Behind the shin of a powered ankle, one part holds the battery and the electronics. Positions are from the middle of its floor's underside.

- Battery: 36 mm deep, 50 mm wide, 72 mm high, 265 g. It may swell by 2 mm a side. Its lead, two 3 mm cores one above the other, leaves toward the front, 8 mm to the right and 42 mm up.
- The calf is close above: the pack can rise only 25 mm, then must leave to the right.
- A removable lid, designed alongside, closes whatever is left open.
- Two flat arms hold the part, with inner faces 34 mm left and right. Each has two M3 holes: 1.5 mm back and 6 mm down, 17.5 mm back and 7 mm down.
- Power board: back face 41 mm to the left; M3 holes 28 × 61 mm apart, centred 3 mm ahead and 34 mm up.
- Computer: front face 29 mm to the rear; M3 holes 51 × 76 mm apart, centred 31 mm up.
- Five a year.

Getting the pack out decides the shape. It can't go straight up, so the right wall stops 20 mm above the base and the lid closes the rest. The pack stands on a 2.4 mm floor; lifted 20 mm, it clears that sill to slide out sideways. A notch in the left wall lets a thumb reach it. The front wall has a slot 8 mm wide, open at the top, for the lead. From the slot right round the front corner to the door opening, the wall stops 55 mm above the base. At the full 76 mm it would catch the lead and hold the pack in: lifted 20 mm, the lead is 62 mm up, 14 mm below such a top (9 mm at the full 25 mm). The two cores reach 3 mm below their middle, to 59 mm, so they clear the lower wall by 4 mm. The lid's designer is asked for a tongue that closes this gap too, 21 mm high and about 30 mm wide, from the slot's left edge to the corner.

The bay leaves 2 mm round the pack for swelling. Ribs with sloped tops guide it on the left and right, with the same 2 mm.

All this, with bosses on two sides, is one print in PA12; a mould would never pay at five a year. Under the floor a hollow keel, 13 mm deep and 68 mm wide, fits between the arms. Every screw point has a 4 mm hole for a melted-in M3 insert, because threads in nylon wear out when the boards come off often.

The part in FreeCAD (millimetres):

```python
"""Battery carrier."""

import math
import FreeCAD as App
import Part
from FreeCAD import Vector

LEFT, RIGHT = SIDES = (-1, 1)
SIDE = 34
CARRIER_ROWS = [(0, 45, 68), (40, 46.5, 71), (76, 44.5, 69)]  # height, depth, width
CARRIER_R = 7
CARRIER_WALL = 2.4
KEEL_DEPTH = 13
PACK, PACK_ROOM = (36, 50, 72), 2  # room on each side for its tolerance and swelling
KEEL_SCREWS = [(1.5, -6), (17.5, -7)]
LID_SCREWS = [(-16.5, -30.5), (24.2, 14)]
BAY_HALF, DOOR_SILL, THUMB_NOTCH = 31.6, 20, (-13, 7, 54)
CARRIER_SEAM = 46
SPINE_HALF = 3
FACET = (34.2, 38.7)  # the front corners are cut back below the seam: from the middle, at the floor and at the seam
LEAD_HOLE = (8, 42)
LEAD_SILL = 55  # the lead's underside is at 59 when the pack is lifted 20
BOARD_CENTRE = (-3, 34)
BOARD_LEVEL = 41
BOARD_PITCH = (28, 61)
COMPUTER_CENTRE = 31
COMPUTER_BACK = 29
COMPUTER_PITCH = (51, 76)

XY = App.Placement()
XZ = App.Placement(Vector(0, 0, 0), App.Rotation(Vector(1, 0, 0), 90))  # normal -y
YZ = App.Placement(Vector(0, 0, 0), App.Rotation(Vector(1, 1, 1), 120))  # normal +x


def corners(across, along):
    return [(i * across / 2, k * along / 2) for i in SIDES for k in SIDES]


def figure(*points):
    """A polygon; a third number rounds that corner."""
    turns = []
    for before, p, after in zip(points[-1:] + points[:-1], points, points[1:] + points[:1]):
        corner = Vector(p[0], p[1], 0)
        radius = p[2] if len(p) > 2 else 0
        if not radius:
            turns.append([corner])
            continue
        u = (Vector(before[0], before[1], 0) - corner).normalize()
        v = (Vector(after[0], after[1], 0) - corner).normalize()
        half = u.getAngle(v) / 2
        reach = radius / math.tan(half)
        middle = corner + (u + v).normalize() * (radius / math.sin(half) - radius)
        turns.append([corner + u * reach, middle, corner + v * reach])
    edges = []
    for turn, following in zip(turns, turns[1:] + turns[:1]):
        if len(turn) > 1:
            edges.append(Part.Arc(*turn).toShape())
        edges.append(Part.LineSegment(turn[-1], following[0]).toShape())
    return Part.Face(Part.Wire(edges))


def panel(x0, x1, y0, y1, radius=0):
    return figure((x0, y0, radius), (x1, y0, radius), (x1, y1, radius), (x0, y1, radius))


def layer(face, start, end, plane=XY):
    """Extrudes a face between two heights over a plane."""
    solid = face.translated(Vector(0, 0, start)).extrude(Vector(0, 0, end - start))
    return solid.transformed(plane.toMatrix())


def rounds(points, diameter, start, end, plane=XY):
    """Round bosses or holes between two heights over a plane."""
    return [
        Part.makeCylinder(diameter / 2, abs(end - start), Vector(x, y, min(start, end))).transformed(plane.toMatrix())
        for x, y in points
    ]


BOARD_PLANE = App.Placement(Vector(BOARD_CENTRE[0], -BOARD_LEVEL, BOARD_CENTRE[1]), XZ.Rotation)
COMPUTER_PLANE = App.Placement(Vector(COMPUTER_BACK, 0, COMPUTER_CENTRE), YZ.Rotation)
CARRIER_TOP = CARRIER_ROWS[-1][0]


def carrier_section(height, depth, width, radius=CARRIER_R):
    return panel(-depth / 2, depth / 2, -width / 2, width / 2, radius).translated(Vector(0, 0, height))


def cut_facets(shape, deeper=0):
    low, high = (size - deeper for size in FACET)
    for k in SIDES:
        plane = App.Placement(Vector(0, 0, 0), App.Rotation(Vector(0, 0, 1), 135 * k)) * XZ
        shape = shape.cut(layer(figure((low, 0), (2 * high, 0), (2 * high, CARRIER_SEAM), (high, CARRIER_SEAM)), -25, 25, plane))
    return shape


def carrier_skin():
    """The case's outside, with its facets and the seam round its waist."""
    skin = Part.makeLoft([carrier_section(*row).OuterWire for row in CARRIER_ROWS], True, False, False, 8)
    skin = cut_facets(skin)
    _, depth, width = CARRIER_ROWS[1]
    outer = layer(carrier_section(0, depth + 4, width + 4), CARRIER_SEAM - 0.5, CARRIER_SEAM + 0.5)
    inner = layer(carrier_section(0, depth - 1.2, width - 1.4), CARRIER_SEAM - 0.5, CARRIER_SEAM + 0.5)
    return skin.cut(outer.cut(inner))


bay, rib = (size / 2 + PACK_ROOM for size in PACK[:2])
carrier = carrier_skin()
carrier = carrier.fuse(layer(panel(-bay - 4, -bay, -SPINE_HALF, SPINE_HALF, 1), 0, CARRIER_TOP))  # spine
carrier = carrier.fuse(layer(figure((-8, 0), (0, -KEEL_DEPTH, 3), (22.5, -KEEL_DEPTH, 3), (22.5, 0)), -SIDE, SIDE, XZ))
carrier = carrier.cut(layer(panel(2, 18, -22, 22, 3), -KEEL_DEPTH, 0))
carrier = carrier.fuse(rounds(corners(*BOARD_PITCH)[:1], 8, -14, 0, BOARD_PLANE)[0])  # this boss stands on a facet
room = layer(panel(-bay, bay, -BAY_HALF, BAY_HALF, CARRIER_R - CARRIER_WALL), CARRIER_WALL, CARRIER_TOP)
carrier = carrier.cut(cut_facets(room, CARRIER_WALL))
# The right wall comes off with the lid, and the left one has a notch: the pack is pinched, and leaves sideways under the calf
carrier = carrier.cut(layer(panel(-bay, bay, 0, 2 * BAY_HALF), DOOR_SILL, CARRIER_TOP))
carrier = carrier.cut(layer(panel(*THUMB_NOTCH, CARRIER_TOP + 10, 5), rib, 2 * BAY_HALF, XZ))
# Ribs with a lead-in centre the pack
added = []
for k, top in ((LEFT, THUMB_NOTCH[2]), (RIGHT, DOOR_SILL)):
    for x in (-10, 8):
        added.append(layer(figure((k * rib, 1), (k * (BAY_HALF + 1), 1), (k * (BAY_HALF + 1), top - 1), (k * rib, top - 9, 3)), x - 2, x + 2, YZ))
for screw, diameter in zip(LID_SCREWS, (7, 8)):
    added += rounds([screw], diameter, CARRIER_TOP - 10, CARRIER_TOP)
added += rounds(corners(*BOARD_PITCH)[1:], 8, -8, 0, BOARD_PLANE)
added += rounds(corners(*COMPUTER_PITCH), 8, -8, 0, COMPUTER_PLANE)
carrier = carrier.multiFuse(added)
# Holes for heat-set inserts
holes = rounds(corners(*BOARD_PITCH), 4, -6, 0, BOARD_PLANE)
holes += rounds(corners(*COMPUTER_PITCH), 4, -6, 0, COMPUTER_PLANE)
holes += rounds(LID_SCREWS, 4, CARRIER_TOP - 7, CARRIER_TOP)
for k in SIDES:
    holes += rounds(KEEL_SCREWS, 4, k * SIDE, k * (SIDE - 7.5), XZ)
carrier = carrier.cut(holes)
y, z = LEAD_HOLE
lead = Part.Wire([
    Part.Arc(Vector(y - 4, z, 0), Vector(y, z - 4, 0), Vector(y + 4, z, 0)).toShape(),
    Part.LineSegment(Vector(y + 4, z, 0), Vector(y + 4, CARRIER_TOP + 5, 0)).toShape(),
    Part.LineSegment(Vector(y + 4, CARRIER_TOP + 5, 0), Vector(y - 4, CARRIER_TOP + 5, 0)).toShape(),
    Part.LineSegment(Vector(y - 4, CARRIER_TOP + 5, 0), Vector(y - 4, z, 0)).toShape(),
])
carrier = carrier.cut(layer(Part.Face(lead), -30, -19, YZ))  # for the lead, open to the top
carrier = carrier.cut(layer(panel(-30, 0, LEAD_HOLE[0], 2 * BAY_HALF), LEAD_SILL, CARRIER_TOP))  # the lead passes over this wall when the pack leaves sideways

result = carrier.removeSplitter()
Part.show(result)
```
